The tyre of a driven robot wheel runs on smooth indoor floors and carpet at up to 139 rpm. It sits on a metal rim of 138 mm diameter between two lips of 144 mm diameter, 46 mm apart; one lip comes off for fitting. The wheel must measure 165 mm over the tread. It carries 229 N, three times that in a shock, and passes on up to 15 N m. To climb a 15 mm edge it needs a friction of 0.70. It may not creep on the rim, and there should be no air to look after. The yearly need is 600.

Grip leads the choice. Natural rubber holds better on smooth floors than the harder polyurethane of common castor wheels, and 0.70 still has to be shown on a wet floor.

The tyre is solid, 13.5 mm thick from rim to tread, so it cannot go flat. It fills the 46 mm between the lips. Above them it widens to a 50 mm tread, and starts 0.5 mm clear of the lips' edges. The tread's corners have a 6 mm radius, which eases turning on the spot.

It is bonded to the rim. At 69 mm radius, 15 N m is 217 N over almost 20,000 mm², about 0.01 MPa, so the bond is hardly loaded and no keys are needed in the rim.

The section is symmetrical and has no undercut, so a simple two-part mould that opens in the middle plane can press and cure it.

CAD program (CadQuery, mm):

```python
"""Tyre."""

import cadquery as cq

wheel_d = 165
tyre_w = 50
rim_d = 138
lip_d = 144
rim_z0 = -23
shoulder_r = 6

tyre = (
    cq.Workplane("XZ")
    .moveTo(rim_d / 2, -rim_z0)
    .lineTo(lip_d / 2 + 0.5, -rim_z0)
    .lineTo(lip_d / 2 + 2.5, tyre_w / 2)
    .lineTo(wheel_d / 2 - shoulder_r, tyre_w / 2)
    .tangentArcPoint((wheel_d / 2, tyre_w / 2 - shoulder_r), relative=False)
    .lineTo(wheel_d / 2, -tyre_w / 2 + shoulder_r)
    .tangentArcPoint((wheel_d / 2 - shoulder_r, -tyre_w / 2), relative=False)
    .lineTo(lip_d / 2 + 2.5, -tyre_w / 2)
    .lineTo(lip_d / 2 + 0.5, rim_z0)
    .lineTo(rim_d / 2, rim_z0)
    .close()
    .revolve(360, (0, 0, 0), (0, 1, 0))
)

result = tyre
```
